Behind this panel stands a vacuum pump that needs cooling air and occasional service. The panel closes the rear of the pump's bay.

Datum: middle of the opening's lower edge; x sideways, z up.

- Opening 789 wide x 501 mm high. A lip 28 mm wide runs up each side, set back so that the panel lies recessed.
- M4 nuts in the lips at x ±377, z 17 and 487.
- Two hoses leave through snap bushings at x ±291, z 399. The bushings need 50.8 mm holes and grip sheet up to 1.2 mm.
- At least 120 cm² of free air inlet, low down, that a finger can't enter.
- It comes off with a screwdriver and carries no load but its own weight.
- Mains wires run in the bay, so the panel must be earthed. It has no earth wire; its screws do this.
- Visible, indoors, wiped clean.
- 150 a year.

With no load and a lip behind both sides, a flat sheet is enough. I laser cut it from 0.91 mm DC01, which the hose bushings can grip, and powder coat it. The coat is masked under the screws' heads, so that they earth the panel. There is no bend to set up.

The panel measures 786 x 498 mm, so it has 1.5 mm of play all round. Its screw holes are 5.2 mm for M4, which takes up the error that bends in the cabinet add between the nuts.

Air enters through 29 upright slots, each 6.35 x 76 mm: 29 x 6.35 x 76 = 140 cm². The width keeps fingers out. At 25.4 mm pitch, 19 mm of metal remains between slots. The row ends 359 mm from the middle, while the lips begin at 366.5 mm, so no slot is blocked. The slots' centres lie 55 mm above the opening's lower edge.

The part in build123d (millimetres):

```python
"""Rear access panel. The origin is the brief's datum, but here y is up and the outer face is on z = 0.
The heights in the constants count from the floor; the opening's lower edge is at 69."""

from build123d import *

GA20 = 0.91
PANEL_HOLE = 5.2
SLOT_W, SLOT_PITCH = 6.35, 25.4  # air slots


def grid(xs, ys):
    return [(x, y) for x in xs for y in ys]


def pair(half):
    return (-half, half)


def row(pitch, count, middle=0):
    return [middle + pitch * (k - (count - 1) / 2) for k in range(count)]


CAB_W = 914
POST_Z0 = 69
REAR_POST = 62.5
STRIP_Z0 = 570
PANEL_GAP = 1.5
REAR_PANEL_SCREWS = grid(pair(377), (86, 556))
PANEL_SLOTS = 29
PANEL_SLOT_H = 76
REAR_SLOT_Z = 124
HOSE_HOLES = grid(pair(291), (468,))  # x, z
HOSE_HOLE = 50.8
post = REAR_POST
top = STRIP_Z0
slots = REAR_SLOT_Z
screws = REAR_PANEL_SCREWS
hoses = HOSE_HOLES

with BuildPart() as panel:
    with BuildSketch(Plane((0, -POST_Z0, 0))):
        with Locations((0, (POST_Z0 + top) / 2)):
            RectangleRounded(CAB_W - 2 * post - 2 * PANEL_GAP, top - POST_Z0 - 2 * PANEL_GAP, 4)
        with Locations(*grid(row(SLOT_PITCH, PANEL_SLOTS), (slots,))):
            Rectangle(SLOT_W, PANEL_SLOT_H, mode=Mode.SUBTRACT)
        with Locations(*screws):
            Circle(PANEL_HOLE / 2, mode=Mode.SUBTRACT)
        for hose in hoses:
            with Locations(hose):
                Circle(HOSE_HOLE / 2, mode=Mode.SUBTRACT)
    extrude(amount=-GA20)

result = panel.part
```
